Radio noise leaks through the gap between a metal plug and its cage. This part closes the gap and bonds the two.

Datum, in mm: x backward from the plug's stop face, z up from the body's underside.

- Cage inside: 14 x 8.95. The plug floats in it and enters nose first, toward −x.
- Force on each wall: 4 to 9 N.
- Contact within 10 of the stop face.
- Seat: a recess round two closed half-shells, starting at x −9.6, 13.05 wide, z 0.25 to 8.3, corner radius 0.75. Behind x −5.1 the corners are square. The body outside the recess is 13.55 x 8.55.
- Under the body, a land 6 wide at the middle stays free for the cage's tongue.
- Two studs, 1.4 in diameter, at (−7.4, ±4.5) on the underside, can be spread over the part.
- Live swaps, 0 to 70 °C.
- 400,000 a year.

Spring fingers can follow a floating plug on all four walls. The collar is stamped from extra-hard 301 stainless strip, 0.18 mm thick, then bent and nickel plated. I estimate 1,000 to 1,100 MPa in the side and lower fingers, too much for softer strip, and about 9 N on each side wall, the top of the range; stress and force are to be tested.

The band is open underneath, so it springs round the closed shells and leaves the tongue's land free. Holes of 1.5 mm at its ends drop over the studs. At 0.18 mm it lies below the body's surface in the 0.25 mm recess, and the square corners behind it stop it sliding back.

The fingers are rooted at the front, so the cage's mouth slides up their slope. There are six on top, four a side and two wider ones below. They taper toward the tip, which evens out the bending stress. Over the side fingers the collar measures 14.55 mm, a press of about 0.27 mm at each side wall. The side fingers are fewer and narrower than those on top; they rise 0.9 mm further back, which makes them stiffer.

The model, in FreeCAD:

```python
"""EMI collar."""

import math

import FreeCAD as App
import Part
from FreeCAD import Vector

BODY_W = 13.55
BODY_H = 8.55
FIT = 0.05
PLAY = 0.1
RECESS = 0.25
PAD_W = 6  # land for the cage's tongue
COLLAR_X, COLLAR_T, COLLAR_R = -9.5, 0.18, 0.75
WAIST_W, END_Y = BODY_W - 2 * RECESS, PAD_W / 2 + PLAY
BAND_Y, BAND_LOW, BAND_TOP = (WAIST_W + COLLAR_T) / 2, RECESS - COLLAR_T / 2, BODY_H - RECESS + COLLAR_T / 2
KNEE_X, CREST_X, TIP_X = -4.9, -0.85, -0.5
SIDE_KNEE_X = -4  # the side fingers are fewer and narrower, and rise later so that they press as hard
CREST_H, TIP_H, FINGER_R = 0.57, 0.56, 1.1  # 14.55 over the fingers, SFF-8432
TOP_FINGERS, TOP_PITCH, SIDE_FINGERS, SIDE_PITCH, TIP_SLOT = 6, 1.95, 4, 1.7, 0.65
FINGER_X, ROOT_SLOT = -5.2, 0.25  # the slots run out fine where the fingers lie on the shell
UNDER_FINGER_Y, UNDER_PITCH = 4.45, 2.85
STUD_X = -7.4
STUD_Y = 4.5
STUD_D = 1.4


def both_sides(half):
    """An outline from its half on the +y side."""
    return [(x, -y) for x, y in half] + half[::-1]


def band_block(thickness):
    """The waist of the body with its round corners, grown by a thickness."""
    width = WAIST_W + 2 * thickness
    height = BODY_H - 2 * RECESS + 2 * thickness
    block = Part.makeBox(
        FINGER_X - COLLAR_X, width, height, Vector(COLLAR_X, -width / 2, (BODY_H - height) / 2)
    )
    corners = [e for e in block.Edges if abs(e.tangentAt(e.FirstParameter).x) > 0.9]
    return block.makeFillet(COLLAR_R + thickness, corners)


def finger_line(knee, offset):
    """A face of a finger (x, height over the band), offset from its middle, with sharp bends."""
    rise = math.atan2(CREST_H, CREST_X - knee)
    dip = math.atan2(TIP_H - CREST_H, TIP_X - CREST_X)
    bends = [(FINGER_X, 0, 0, 0), (knee, 0, 0, rise), (CREST_X, CREST_H, rise, dip), (TIP_X, TIP_H, dip, dip)]
    points = []
    for x, z, before, after in bends:
        reach, angle = offset / math.cos((after - before) / 2), (before + after) / 2
        points.append((x - reach * math.sin(angle), z + reach * math.cos(angle)))
    return points


def finger_outline(pitch):
    """A finger in plan (x, distance from its middle): it narrows toward the tip."""
    return both_sides([(FINGER_X, (pitch - ROOT_SLOT) / 2), (TIP_X + FIT, (pitch - TIP_SLOT) / 2)])


def bend_edges(finger, *points):
    """The edges across a finger at two of its bends (x, height)."""
    return [
        min(finger.Edges, key=lambda e: e.CenterOfMass.distanceToPoint(Vector(x, 0, z)))
        for x, z in points
    ]


def make_finger(pitch, knee):
    """A finger that rises along +z from the middle of the band at z = 0."""
    lower, upper = finger_line(knee, -COLLAR_T / 2), finger_line(knee, COLLAR_T / 2)
    outline = [Vector(x, y, -1) for x, y in finger_outline(pitch)]
    plan = Part.Face(Part.makePolygon(outline + outline[:1])).extrude(Vector(0, 0, 2))
    profile = [Vector(x, -pitch / 2, z) for x, z in lower + upper[::-1]]
    finger = Part.Face(Part.makePolygon(profile + profile[:1])).extrude(Vector(0, pitch, 0))
    finger = finger.makeFillet(FINGER_R, bend_edges(finger, upper[1], lower[2]))
    finger = finger.makeFillet(FINGER_R + COLLAR_T, bend_edges(finger, lower[1], upper[2]))
    return finger.common(plan)


# Each row of fingers: its middle (y, z), its turn about x, and its count, pitch and knee
beside, below = (SIDE_FINGERS, SIDE_PITCH, SIDE_KNEE_X), (1, UNDER_PITCH, KNEE_X)
finger_rows = [
    (-UNDER_FINGER_Y, BAND_LOW, 180, *below),
    (-BAND_Y, BODY_H / 2, 90, *beside),
    (0, BAND_TOP, 0, TOP_FINGERS, TOP_PITCH, KNEE_X),
    (BAND_Y, BODY_H / 2, -90, *beside),
    (UNDER_FINGER_Y, BAND_LOW, 180, *below),
]

# The band, open under the body
gap = Part.makeBox(FINGER_X - COLLAR_X, 2 * END_Y, 1, Vector(COLLAR_X, -END_Y, -0.5))
collar = band_block(COLLAR_T).cut(band_block(0)).cut(gap)

fingers = []
for y, z, turn, count, pitch, knee in finger_rows:
    finger = make_finger(pitch, knee)
    for i in range(count):
        fingers.append(
            finger.translated(Vector(0, (i - (count - 1) / 2) * pitch, 0))
            .rotated(Vector(0, 0, 0), Vector(1, 0, 0), turn)
            .translated(Vector(0, y, z))
        )
collar = collar.multiFuse(fingers)

for y in (-STUD_Y, STUD_Y):
    collar = collar.cut(Part.makeCylinder((STUD_D + PLAY) / 2, 1, Vector(STUD_X, y, -0.5)))

result = collar.removeSplitter()
Part.show(result)
```
